In a robot joint, a spring-loaded companion to the output gear takes up 0.1 mm of backlash against a 17-tooth shaft. The gear has 102 teeth of module 0.5, 20°, shift −0.5; from its axis and tooth face, its hub is Ø33.97 with an R0.8 root fillet, a retaining ring leaves 5.1 mm of axial room, and eight pockets, 4.6 mm radially by 10 mm and 1.6 mm deep, lie every 45° on radius 20.8 mm, each set 1 mm to one side for a Ø3 × 8 mm spring of 25 N; a Ø2 pin stands at 22.5° and a Ø2.5 setting hole at 202.5° on the same radius. The part must be wound against up to eight springs, 4.2 N m, and held so during assembly; it runs in grease, and 300 are needed a year.

Its teeth must match the gear's, so it gets the same 102-tooth outline, hobbed in 16MnCr5 and case-hardened. The bore is ground after hardening.

- **Width:** 5 mm, which leaves 0.1 mm of axial float. The springs load the teeth with 4.2 / 0.0255 = 165 N.
- **Bore:** Ø34, turning on the hub, with a 0.8 mm chamfer to clear the root fillet.
- **Spring pockets:** the same size as the gear's but set 1 mm the other way, so each spring pushes on one end of either pocket. Two depths of 1.6 mm enclose the Ø3 wire coil.
- **Holes:** four of Ø2.5, midway between pockets. Two take a pin spanner for winding, one goes over the keeper pin, and one takes a setting pin that lines up the teeth. The keeper has 0.25 mm of play each way, 0.31 mm at the teeth. That is more than the backlash, so the ring stays free to work.

The part in FreeCAD (millimetres):

```python
"""Scissor ring. Its springs turn it against the output gear, which takes up the backlash. A pin spanner winds it by two of its holes, and the keeper pin in the third holds it wound.
A setting pin in the fourth lines the teeth up while the layshaft goes in, and is drawn out through the grease plug's hole once the case is on.
z = 0 is the face away from the gear; the pocketed face, at z = 5, lies against the gear's tooth face."""

import math
import FreeCAD as App
import Part
from FreeCAD import Vector

MODULE, BACKLASH = 0.5, 0.05  # off each gear
PINION_TEETH, WHEEL_TEETH, LAYSHAFT_TEETH, GEAR_TEETH = 18, 54, 17, 102
FIRST_SHIFT, SECOND_SHIFT = 0.3, 0.5  # modules, out on the small gear and in on the large: with the springs' load the output gear's flanks bear 1060 MPa at the joint's rated 4 N m, 1240 at its peak of 7
SHIFT = {PINION_TEETH: FIRST_SHIFT, WHEEL_TEETH: -FIRST_SHIFT, LAYSHAFT_TEETH: SECOND_SHIFT, GEAR_TEETH: -SECOND_SHIFT}
GEAR_HUB_D = 34
GEAR_HUB_R = 0.8
SCISSOR_T = 5
SCISSOR_HOLE = 2.5
POCKETS, SPRING_R, SPRING_POCKET, SPRING_DEPTH = 8, 20.8, (4.6, 10, 0.8), 1.6
SPRING_L = 8


def polar(r, angle):
    return Vector(r * math.cos(math.radians(angle)), r * math.sin(math.radians(angle)), 0)


def circle_of(pcd, count=4, first=45):
    return [polar(pcd / 2, first + k * 360 / count) for k in range(count)]


def drilled(shape, places, d, depth):
    return shape.cut([Part.makeCylinder(d / 2, depth, p) for p in places])


def tip_diameter(teeth):
    return MODULE * (teeth + 2 + 2 * SHIFT[teeth])


def gear_outline(teeth):
    """20 degree involute teeth, the first one on +x."""
    pitch_r, tip_r, pressure = MODULE * teeth / 2, tip_diameter(teeth) / 2, math.radians(20)
    base_r, root_r = pitch_r * math.cos(pressure), tip_r - 2.25 * MODULE
    thickness = MODULE * (math.pi / 2 + 2 * SHIFT[teeth] * math.tan(pressure)) - BACKLASH
    involute = lambda r: math.tan(math.acos(base_r / r)) - math.acos(base_r / r)
    half = lambda r: math.degrees(thickness / (2 * pitch_r) + involute(pitch_r) - involute(max(r, base_r)))
    foot_r = max(base_r, root_r)
    flank = [foot_r, (foot_r + tip_r) / 2, tip_r]
    edges = []
    for k in range(teeth):
        mid, after = k * 360 / teeth, (k + 1) * 360 / teeth
        rising = [polar(r, mid - half(r)) for r in flank]
        falling = [polar(r, mid + half(r)) for r in reversed(flank)]
        root_start, root_end = polar(root_r, mid + half(root_r)), polar(root_r, after - half(root_r))
        if base_r > root_r:
            edges.append(Part.makeLine(polar(root_r, mid - half(root_r)), rising[0]))
        edges.append(Part.Arc(*rising).toShape())
        edges.append(Part.makeLine(rising[-1], falling[0]))
        edges.append(Part.Arc(*falling).toShape())
        if base_r > root_r:
            edges.append(Part.makeLine(falling[-1], root_start))
        edges.append(Part.makeLine(root_start, root_end))
    return Part.Face(Part.Wire(edges))


SCISSOR_HOLES = circle_of(2 * SPRING_R, 4, 180 / POCKETS)


def spring_pockets(side, r=SPRING_R, count=POCKETS, pocket=SPRING_POCKET, length=SPRING_L):
    """Each spring lies half in a gear and half in its ring, and bears on one end of either pocket."""
    across, along, corner_r = pocket
    y = side * (along - length) / 2
    box = Part.makeBox(across, along, SPRING_DEPTH, Vector(r - across / 2, y - along / 2, SCISSOR_T - SPRING_DEPTH))
    upright = [e for e in box.Edges if e.BoundBox.ZLength > SPRING_DEPTH / 2]
    box = box.makeFillet(corner_r, upright)
    return [box.rotated(Vector(0, 0, 0), Vector(0, 0, 1), k * 360 / count) for k in range(count)]


ring = gear_outline(GEAR_TEETH).extrude(Vector(0, 0, SCISSOR_T))
ring = drilled(ring, [Vector(0, 0, 0)], GEAR_HUB_D, SCISSOR_T)
ring = ring.cut(Part.makeCone(GEAR_HUB_D / 2, GEAR_HUB_D / 2 + GEAR_HUB_R, GEAR_HUB_R, Vector(0, 0, SCISSOR_T - GEAR_HUB_R)))
ring = ring.cut(spring_pockets(-1))
ring = drilled(ring, SCISSOR_HOLES, SCISSOR_HOLE, SCISSOR_T)

result = ring
Part.show(result)
```
